A robot's turning frame needs a last stop, in case its control fails. A pin hangs from a lug on the frame and meets a boss on the base.

- The lug has a blind bore, 20.00 in diameter and 30 deep from its underside, at 188 from the swing axis.
- The boss's top is 35 below the lug's underside. A drain valve in the pin's path reaches up to 57 below it.
- A rubber cap goes over the pin's tip. Its bore is 19.8 wide at the mouth and 18 deep, and its floor is 2 thick.
- The drive can push with 1,200 N m. The push acts about 45 below the lug, and the pin must hold it.
- In an overrun at 130 °/s the pin may be spoilt, but lug and boss may not. It must not snap.
- It stays in place without attention, indoors. 600 a year.

The push is 1,200 / 0.188 = 6.4 kN, and 45 mm below the lug it bends the pin with 287 N m. On a 20 mm section that is about 366 MPa, just past the yield of S355. Only the skin yields, though: a round bar carries 1.7 times its yield moment before it folds. So it holds the drive, and in a full-speed overrun it bends and soaks up the blow. A hardened pin would pass that blow to the castings or break, so this one stays soft.

It is plain bar, faced, chamfered 2 mm at both ends and ground to 20.04, which gives 0.04 of press in the bore. Of its 82 mm, 30 sit in the lug and 52 hang below. That puts the tip 17 below the boss's top, enough for the cap to meet the boss along its side, and the cap passes 3 above the drain valve.

CAD program (build123d, mm):

```python
"""Frame stop pin. Soft steel: it bears the drive's peak, and in an overrun at full speed it bends by some 12 mm and is replaced. Its lower tip is at z = 0, and the lug's underside at z = 52."""

import math
from build123d import *

STOP_D = 20
STOP_PRESS = 0.04


def point(axis, spot, s):
    """A spot across an axis is (y, z) for X, (x, z) for Y and (x, y) for Z; s lies along it."""
    u, v = spot
    return {"X": (s, u, v), "Y": (u, s, v), "Z": (u, v, s)}[axis]


STOP_1_L = 82


def outline(points):
    """A closed outline through (u, v), or (u, v, radius) where a corner is rounded."""
    ends = []
    for before, here, after in zip([points[-1], *points], points, [*points[1:], points[0]]):
        p = Vector(*here[:2])
        a, b = (Vector(*before[:2]) - p).normalized(), (Vector(*after[:2]) - p).normalized()
        r, half = here[2] if len(here) > 2 else 0, math.radians(a.get_angle(b)) / 2
        ends.append((p + a * r / math.tan(half), p + (a + b).normalized() * (r / math.sin(half) - r), p + b * r / math.tan(half)) if r else (p,))
    edges = []
    for here, after in zip(ends, ends[1:] + ends[:1]):
        edges += [Edge.make_three_point_arc(*here)] if len(here) > 1 else []
        edges.append(Edge.make_line(here[-1], after[0]))
    return Face(Wire(edges))


def turned(axis, profile, spot=(0, 0), arc=360):
    """A closed profile of (diameter, place along the axis[, corner radius]), revolved."""
    along = point(axis, (0, 0), 1)
    across = Vector(point(axis, (1, 0), 0))
    section = Plane(point(axis, spot, 0), x_dir=across, z_dir=across.cross(Vector(along))) * outline([(d / 2, *rest) for d, *rest in profile])
    with BuildPart() as made:
        revolve(section, Axis(point(axis, spot, 0), along), arc)
    return made.part


d = STOP_D + STOP_PRESS
length = STOP_1_L

c = max(d / 10, 0.3)

result = turned("Z", ((0, 0), (d - 2 * c, 0), (d, c), (d, length - c), (d - 2 * c, length), (0, length)))
```
